Wanted: the large gear that drives a robot's hollow swivel reducer from a motor beside it. Heights are from the end face of the reducer's input sleeve.

- Sleeve: 159.96 mm outside, 110 mm bore, six M8 threads on a 135 mm circle. The reducer's case ends at −10 mm.
- Pinion: 30 teeth, module 2.5, 20°, centre distance 167.5 mm, teeth from 22 to 47 mm. It is lowered into mesh along its axis.
- A fixed cable tube, 101.6 mm across, passes through the middle.
- Room: 220 mm radius, up to 52 mm height.
- Pinion torque: 36 N m lasting at standstill, 100 N m peak. Speed: up to 3,000 rpm.
- The reducer behind has 49:1, and the arm reaches 3,200 mm; play here should cost well under 0.5 mm there.
- Runs in oil. 300 a year.

Centre distance and pinion fix 104 teeth. At peak the tooth force is 100 / 0.0375 = 2.7 kN. On 21 mm of face that gives about 700 MPa contact stress, which leaves quenched and tempered steel little in hand. I hob the gear from 16MnCr5 and case harden it.

The quench distorts the teeth, so each gear is cut 0.15 mm thin. The 0.3 mm of play at 130 mm radius, divided by 49, is 0.15 mm at the end of the arm. That saves grinding the teeth. Only the 160 mm register and the web's underside within it are ground, in one chucking: the register centres the gear on the sleeve, and the underside sets it square. No wheel can grind a sharp corner where the two meet; the radius left there, some 0.3 mm, would hold the sleeve's edge off the web. So a relief groove, 2 mm wide and 0.5 mm deep, is turned in the web's underside along the register's wall before hardening, and the wheel runs out in it.

The teeth stand from 24 to 45 mm, inside the pinion's width. A 176 mm hub below carries the register. The 110 mm bore clears the cable tube by 4 mm. Six screws clamp a 20 mm web, their heads sunk in a 152 mm recess. Both ends of the teeth are bevelled 2 mm, so that the pinion finds its mesh.

The part in FreeCAD (millimetres):

```python
"""Centre gear."""

import math
import FreeCAD as App
import Part
from FreeCAD import Vector

LEAD_IN = 0.8
CLEAR = {3: 3.4, 4: 4.5, 5: 5.5, 6: 6.6, 8: 9, 10: 11, 12: 13.5, 16: 17.5, 20: 22, 24: 26}
MODULE = 2.5
CENTRE_TEETH = 104
BACKLASH = 0.15


def polar(radius, angle, z=0):
    return Vector(radius * math.cos(math.radians(angle)), radius * math.sin(math.radians(angle)), z)


def circle(z, pcd, count, start=0):
    return [polar(pcd / 2, start + 360 * k / count, z) for k in range(count)]


def cylinder(d, z0, z1):
    return Part.makeCylinder(d / 2, z1 - z0, Vector(0, 0, z0))


def ring(bore, d, z0, z1):
    return cylinder(d, z0, z1).cut(cylinder(bore, z0, z1))


def gear_face(teeth, z):
    """Involute teeth of 20 degrees, one of them on +x."""
    pitch = MODULE * teeth / 2
    base, root, tip = pitch * math.cos(math.radians(20)), pitch - 1.25 * MODULE, pitch + MODULE

    def involute(r):
        a = math.acos(min(base / r, 1))
        return math.degrees(math.tan(a) - a)

    def half(r):
        return 90 / teeth - math.degrees(BACKLASH / 2 / pitch) + involute(pitch) - involute(r)

    edges = []
    for k in range(teeth):
        a = 360 * k / teeth
        up, down = ([polar(r, a + way * half(r), z) for r in (root, pitch, tip)] for way in (-1, 1))
        edges += [Part.Arc(*up).toShape(),
                  Part.LineSegment(up[2], down[2]).toShape(),
                  Part.Arc(*down[::-1]).toShape(),
                  Part.LineSegment(down[0], polar(root, a + 360 / teeth - half(root), z)).toShape()]
    return Part.Face(Part.Wire(edges))


CENTRE_Z = (-4, 24, 45)
CENTRE_HUB = 176
INPUT_D = 160
RELIEF_W, RELIEF_DEPTH = 2, 0.5  # groove in the register's corner, where the grinding wheel runs out
HOLLOW = 110
CENTRE_WEB, CENTRE_RECESS, TOOTH_BEVEL = 20, 152, 2
CENTRE_HEADS = circle(CENTRE_WEB, 135, 6)
CENTRE_HOLES = [Part.makeCylinder(CLEAR[8] / 2, CENTRE_WEB + 1, head, Vector(0, 0, -1)) for head in CENTRE_HEADS]


def tip_radius(teeth):
    return MODULE * (teeth + 2) / 2


def tooth_bevels(teeth, z0, z1):
    """What is turned off both ends of the teeth, so that they find their mesh."""
    r, h = tip_radius(teeth), TOOTH_BEVEL + 1
    lower = cylinder(2 * (r + 2), z0, z0 + h).cut(Part.makeCone(r - TOOTH_BEVEL, r + 1, h, Vector(0, 0, z0)))
    upper = cylinder(2 * (r + 2), z1 - h, z1).cut(Part.makeCone(r + 1, r - TOOTH_BEVEL, h, Vector(0, 0, z1 - h)))
    # the seams lie in a gap between two teeth
    return [bevel.rotated(Vector(0, 0, 0), Vector(0, 0, 1), 180 / teeth) for bevel in (lower, upper)]


def mouth(d, z):
    """The lead-in of a bore that opens downwards."""
    return Part.makeCone(d / 2 + LEAD_IN, d / 2 - 1, LEAD_IN + 1, Vector(0, 0, z))


gear = gear_face(CENTRE_TEETH, CENTRE_Z[1]).extrude(Vector(0, 0, CENTRE_Z[2] - CENTRE_Z[1]))
gear = gear.fuse(cylinder(CENTRE_HUB, *CENTRE_Z[:2]))
gear = gear.cut(cylinder(HOLLOW, -50, 50))
gear = gear.cut(cylinder(INPUT_D, -10, 0))
gear = gear.cut(ring(INPUT_D - 2 * RELIEF_W, INPUT_D, 0, RELIEF_DEPTH))
gear = gear.cut(cylinder(CENTRE_RECESS, CENTRE_WEB, CENTRE_Z[2]))
for tool in [mouth(INPUT_D, CENTRE_Z[0]), *tooth_bevels(CENTRE_TEETH, *CENTRE_Z[1:])]:
    gear = gear.cut(tool)
gear = gear.cut(CENTRE_HOLES)

result = gear.removeSplitter()
Part.show(result)
```
